- Holds the motor of a robot's waist in line with its reducer, and closes the reducer's grease room at the top.
- Datum: the shoulder at the top of the turret's bore, z = 0, on the waist axis.
- Turret: grey iron, bore 208 mm, open below; four M8 threads in the shoulder at x ±87, y ±22. The motor's well opens through the shoulder, x ±74, y ±72, with a bay on the +y side, x ±36, out to y = 96.
- Reducer: fills the same bore up to z = -30.
- Motor, standing above: 8.5 kg, pilot 110 × 6 mm, four M8 screws on a 145 circle, peak torque 17 N m. Its shaft carries the input gear down into the reducer, so the two axes must agree closely.
- Grease must be filled and drained from above, through M10 × 1 plugs.
- The motor is exchanged from above while the plate stays in place.
- 400 a year.

The input gear has to run true to the reducer, so the plate centres in the reducer's own bore instead of on screws. It is turned to 208.03 mm for a light press fit. Aluminium makes that easy to assemble: cooled by 40 K, to -20 °C, the plate shrinks by 208 × 23e-6 × 40 = 0.19 mm and clears the iron, so a push need only squeeze its greased O-ring. It must not be cooled much further, since a nitrile ring then goes hard and can crack on the way in. It also grows more than the iron when warm, so the fit does not loosen as the drive warms up.

At 28 mm thick it leaves 2 mm above the reducer. That depth also lets the motor's M8 threads end blind, with 9 mm of metal under the drilled holes, so no grease climbs them. The plate's own screws go in from below, with their heads sunk 10 mm. An O-ring groove round the rim seals the bore. Two M10 × 1 ports stand 84 mm to one side of the axis, beyond the motor's 65 mm half width, where a key reaches them.

The part in FreeCAD (millimetres):

```python
"""Waist motor plate. Its underside is z = 0 here; the turret's shoulder lies on its top, z = 28."""

import math
import FreeCAD as App
import Part
from FreeCAD import Vector

PITCH = {3: 0.5, 4: 0.7, 5: 0.8, 6: 1, 8: 1.25, 10: 1.5, 12: 1.75, 16: 2, 20: 2.5}  # ISO 261
CLEARANCE = {3: 3.4, 4: 4.5, 5: 5.5, 6: 6.6, 8: 9, 10: 11, 12: 13.5, 16: 18, 20: 24}  # ISO 273
RING_GROOVE = (1.6, 2.8)
MIDDLE = [(0, 0)]


def polar(radius, angle):
    return radius * math.cos(math.radians(angle)), radius * math.sin(math.radians(angle))


def circle_of(count, diameter, start=0):
    return [polar(diameter / 2, start + 360 * k / count) for k in range(count)]


def corners_of(width, height):
    return [(x * width / 2, y * height / 2) for x, y in ((1, 1), (-1, 1), (-1, -1), (1, -1))]


def rod(d, z0, z1, spots=MIDDLE):
    return [Part.makeCylinder(d / 2, z1 - z0, Vector(x, y, z0)) for x, y in spots]


def turned(points):
    """Revolves an outline of (diameter, height) about the Z axis."""
    outline = [Vector(d / 2, 0, z) for d, z in points]
    face = Part.Face(Part.makePolygon(outline + outline[:1]))
    return face.revolve(Vector(0, 0, 0), Vector(0, 0, 1), 360)


def o_ring_groove(d, z):
    z0, z1 = z - RING_GROOVE[1] / 2, z + RING_GROOVE[1] / 2
    return rod(d + 2, z0, z1)[0].cut(rod(d - 2 * RING_GROOVE[0], z0, z1)[0])


def edged(d, z0, z1, side, lead_in=0.4):
    c = lead_in
    return [(d - 2 * side * c, z0), (d, z0 + c), (d, z1 - c), (d - 2 * side * c, z1)]


def sleeve(outside, inside):
    """The outline of a turned piece from its outer and inner steps, each (diameter, from, to), with lead-ins on all proud edges."""
    return edged(*inside, -1) + edged(*outside, 1)[::-1]


# AC servo motor 200 V 1.2 kW, 130 frame, to 5000 rpm
MOTOR_PILOT = 110
MOTOR_CIRCLE = 145
MOTOR_SCREW = 8
MOTOR_THREAD_DEPTH = 15

# cycloidal reducer RV-110E-161
CYCLOID_BODY = 208

PLATE_THICKNESS, PLATE_GROOVE = 28, 13  # under the motor, thick enough that its screws don't reach the grease
WAIST_MOTOR_THREADS = circle_of(4, MOTOR_CIRCLE, 45)
PLATE_HOLES = corners_of(174, 44)
PLATE_PORTS = [(-25, 84), (25, 84)]

MOTOR_PLATE = (CYCLOID_BODY + 0.03, 0, PLATE_THICKNESS), (MOTOR_PILOT, 0, PLATE_THICKNESS)

plate = turned(sleeve(*MOTOR_PLATE))
plate = plate.cut(o_ring_groove(CYCLOID_BODY, PLATE_GROOVE))

# blind threads for the motor, drilled three pitches deeper
pitch = PITCH[MOTOR_SCREW]
thread_end = PLATE_THICKNESS - MOTOR_THREAD_DEPTH
cuts = rod(MOTOR_SCREW, thread_end, PLATE_THICKNESS, WAIST_MOTOR_THREADS)
cuts += rod(MOTOR_SCREW - pitch, thread_end - 3 * pitch, PLATE_THICKNESS, WAIST_MOTOR_THREADS)

# screw holes, counterbored from the underside
cuts += rod(CLEARANCE[8], 0, PLATE_THICKNESS, PLATE_HOLES)
cuts += rod(15, 0, 10, PLATE_HOLES)

# ports, tapped through
cuts += rod(10, 0, PLATE_THICKNESS, PLATE_PORTS)

for tool in cuts:
    plate = plate.cut(tool)

result = plate
Part.show(result)
```
